A motor's power receptacle is screwed to the flat, milled face of a metal hood. The joint between them must keep coolant out to IP67.

- Datum: the receptacle's centre.
- Receptacle flange: 44.5 mm square, corners R4, with 3.7 mm holes on a 34.9 mm square for M3 screws. Behind it a round body of 34.9 mm diameter goes into the hood.
- Hood opening: 36.3 mm round, crossed by an upright slot 28 wide and 39 high.
- The screws end in blind holes.
- Water-based coolant and oil mist outside; the joint runs at 85 to 95 °C.
- The receptacle comes off for service.
- We need 6,000 a year.

Both faces are flat, so a flat gasket is enough, cut from 1 mm nitrile sheet on a steel-rule die. Nitrile stands oil and coolant. At 95 °C it is close to its limit of about 100, so this joint should be watched in the heat test.

The outline repeats the flange, 44.5 mm square with R4 corners. The full width is needed: above and below the slot only 2.75 mm of the hood's face is left to seal on. The bore is 36.9 mm, which leaves 1 mm round the receptacle's body, so the rubber isn't dragged in when the receptacle is fitted.

Four 3.7 mm holes match the flange and let the screws hold the gasket in place. Tightened to 0.8 mm, the sheet is squeezed by a fifth, which takes up the milling marks on the hood.

CAD program (CadQuery, mm):

```python
"""Power gasket."""

import cadquery as cq

GASKET_T = 1
POWER_SHELL = dict(flange=44.5, holes=34.9, hole=3.7, thick=3.2, thread=38.1, out=29, back=34.9, pins=4, pin=3.6)  # MIL-DTL-5015 shell 24, 1 1/2-18, with a long barrel


def square_of(a, b):
    return [(a / 2, b / 2), (-a / 2, b / 2), (-a / 2, -b / 2), (a / 2, -b / 2)]


shell = POWER_SHELL

result = (
    cq.Workplane("XY")
    .box(shell["flange"], shell["flange"], GASKET_T, centered=(True, True, False))
    .edges("|Z")
    .fillet(4)
    .faces(">Z")
    .workplane()
    .hole(shell["back"] + 2)
    .pushPoints(square_of(shell["holes"], shell["holes"]))
    .hole(shell["hole"])
)
```
